This piece joins the outer side of a wearable chair's shank shell to the ankle hinge; sizes are from the ankle axis (back, up) and outward from the leg's middle. The shell's face is 53 mm out, begins 62 mm up and has M5 threads at (20, 121), (-6, 114), (23, 86) and (-5, 81), while the hinge pin's 8 mm spigot needs a seat whose outer face is 46.8 mm out. An 8 mm stop pin sweeps a 24 mm radius from 125° to 175°, counted from up toward the back, and an electronics box needs M3 threads at (-6, 127), (26, 101) and (-15, 78). A brace pulls the pin with an estimated 880 N, 17 mm outside that seat face. Ten are needed a year, for indoor use.

The shell face and the hinge seat lie in different planes, so the plate must step inward. I laser cut 5 mm 5052-H32, which bends well, and crank it by 11.2 mm between 32 and 57 mm up, below the shell's edge. The inside bend radius is 6.5 mm.

The brace pulls 17 + 2.5 = 19.5 mm outside the middle of the plate's thickness, which gives 880 × 0.0195 = 17.2 N m. The plate is about 47 mm wide at the crank, so even as pure bending that is 6 × 17,200 / (47 × 5²) = 88 MPa, under half of the alloy's typical yield of 193 MPa.

The stop slot is 8.6 mm wide and ends the swing after 50°. A lobe keeps at least 4 mm of metal outside it. The pin seat is reamed to 8 mm, and the four shell holes are 5.5 mm. Three tapped holes take the box's posts. Two spare 3 mm holes lie below the box.

CAD program (CadQuery, mm):

```python
"""Outer ankle plate. From the ankle axis X runs back and Y up; Z runs outward from the leg's middle. The notes below call them u, v and x."""

import math
import cadquery as cq

SHANK_LEAN = 20
ANKLE_RANGE = (-10, 40)
PLATE = 5  # the thickness of most plates
BEND_R = 6.5
CLEAR = {2: 2.4, 3: 3.4, 4: 4.5, 5: 5.5, 6: 6.6}
PLAY = 0.1
LEAD_IN = 0.3
PIVOT_D = 8  # the braces' journals, the ankle pins' spigots and the shoulder screws
HEEL_X = 51  # inner faces of the heel plates, set out by the thickness of the pins' collars
STOP_PIN_D = 8
ANKLE_STOP_R, ANKLE_STOP_ANGLE, ANKLE_LOBE_R = 24, 155, 9  # behind the heel plate
THRUST_WASHER = (8, 18, 1)
ANKLE_COLLAR = (18, 3)
SPARE_HOLES, SPARE_HOLE_D = [(-11, 63), (7, 63)], 3  # in the outer ankle plate, below the box
ANKLE_X = HEEL_X - 2 * PLAY - THRUST_WASHER[2] - ANKLE_COLLAR[1] - PLATE  # inner faces of the ankle plates
SHANK_HALF = 53
ANKLE_SCREWS = [(20, 121), (-6, 114), (23, 86), (-5, 81)]
STANDOFFS = [(-6, 127), (26, 101), (-15, 78)]


def sin(angle):
    return math.sin(math.radians(angle))


def cos(angle):
    return math.cos(math.radians(angle))


def polar(radius, angle):
    """(u, v) at that angle from v toward u."""
    return radius * sin(angle), radius * cos(angle)


def belt(discs):
    """What a string encloses that runs anticlockwise round discs (a, b, radius); a negative radius is a hollow corner."""
    runs = []
    for (a0, b0, r0), (a1, b1, r1) in zip(discs, discs[1:] + discs[:1]):
        way = math.atan2(b1 - b0, a1 - a0) - math.asin((r1 - r0) / math.hypot(a1 - a0, b1 - b0))
        a, b = math.sin(way), -math.cos(way)
        runs.append(((a0 + a * r0, b0 + b * r0), (a1 + a * r1, b1 + b * r1)))
    outline = cq.Workplane("XY").moveTo(*runs[0][0])
    for (_, end), (onward, _) in zip(runs, runs[1:] + runs[:1]):
        outline = outline.lineTo(*end).tangentArcPoint(onward, relative=False)
    return outline.close()


def beside(path, distance):
    """The path of corners (a, b, radius), moved to its left."""
    points = [cq.Vector(*c[:2]) for c in path]
    ways = [(q - p).normalized() for p, q in zip(points, points[1:])]
    moved = []
    for c, p, before, after in zip(path, points, ways[:1] + ways, ways + ways[-1:]):
        q = p + cq.Vector(-before.y - after.y, before.x + after.x) * (distance / (1 + before.dot(after)))
        moved.append((q.x, q.y, c[2] - math.copysign(1, before.cross(after).z) * distance) if len(c) > 2 else (q.x, q.y))
    return moved


def arc_slot(radius, start, end, pin):
    """A slot about the origin, in which a pin runs free from one angle to the other and meets the ends."""
    width = pin + 0.6
    short = math.degrees(0.3 / radius)
    start, middle, end = start + short, (start + end) / 2, end - short
    inner, outer = radius - width / 2, radius + width / 2
    return (
        cq.Workplane("XY")
        .moveTo(*polar(inner, start))
        .threePointArc(polar(inner, middle), polar(inner, end))
        .tangentArcPoint(polar(outer, end), relative=False)
        .threePointArc(polar(outer, middle), polar(outer, start))
        .tangentArcPoint(polar(inner, start), relative=False)
        .close()
    )


def cranked_sheet():
    # (v, x) at the ends and bends of the face toward the leg
    face = [(-40, ANKLE_X), (32, ANKLE_X, BEND_R + PLATE), (57, SHANK_HALF, BEND_R), (145, SHANK_HALF)]
    corners = face + beside(face, PLATE)[::-1]
    sheet = cq.Workplane("YZ", origin=(-60, 0, 0)).polyline([c[:2] for c in corners]).close().extrude(120)
    for c in corners:
        if len(c) > 2:
            sheet = sheet.edges("|X").edges(cq.selectors.NearestToPointSelector((0, c[0], c[1]))).fillet(c[2])
    return sheet


def ankle_outline(height):
    back, front = (ANKLE_STOP_ANGLE - SHANK_LEAN + angle for angle in ANKLE_RANGE)
    lobe = [(*polar(ANKLE_STOP_R, angle), ANKLE_LOBE_R) for angle in (front, (front + back) / 2, back)]
    outline = belt([(0, 0, 22), *lobe, (32, 5, -10), (44, 60, -20), (26, 86, 10), (30, 134, 5), (-4, 129, 10), (12, 96, 40), (-6, 58, 20)])
    slot = arc_slot(ANKLE_STOP_R, back, front, STOP_PIN_D)
    return outline.extrude(height).cut(slot.extrude(height))


plate = cranked_sheet().intersect(ankle_outline(100))

# the pivot's reamed hole with a lead-in
plate = (
    plate.copyWorkplane(cq.Workplane("XY", origin=(0, 0, ANKLE_X + PLATE)))
    .pushPoints([(0, 0)])
    .cskHole(PIVOT_D, PIVOT_D + 2 * LEAD_IN, 90)
)

for places, diameter in ((ANKLE_SCREWS, CLEAR[5]), (STANDOFFS, 3), (SPARE_HOLES, SPARE_HOLE_D)):
    plate = (
        plate.copyWorkplane(cq.Workplane("XY", origin=(0, 0, SHANK_HALF + PLATE)))
        .pushPoints(places)
        .hole(diameter)
    )

result = plate
```
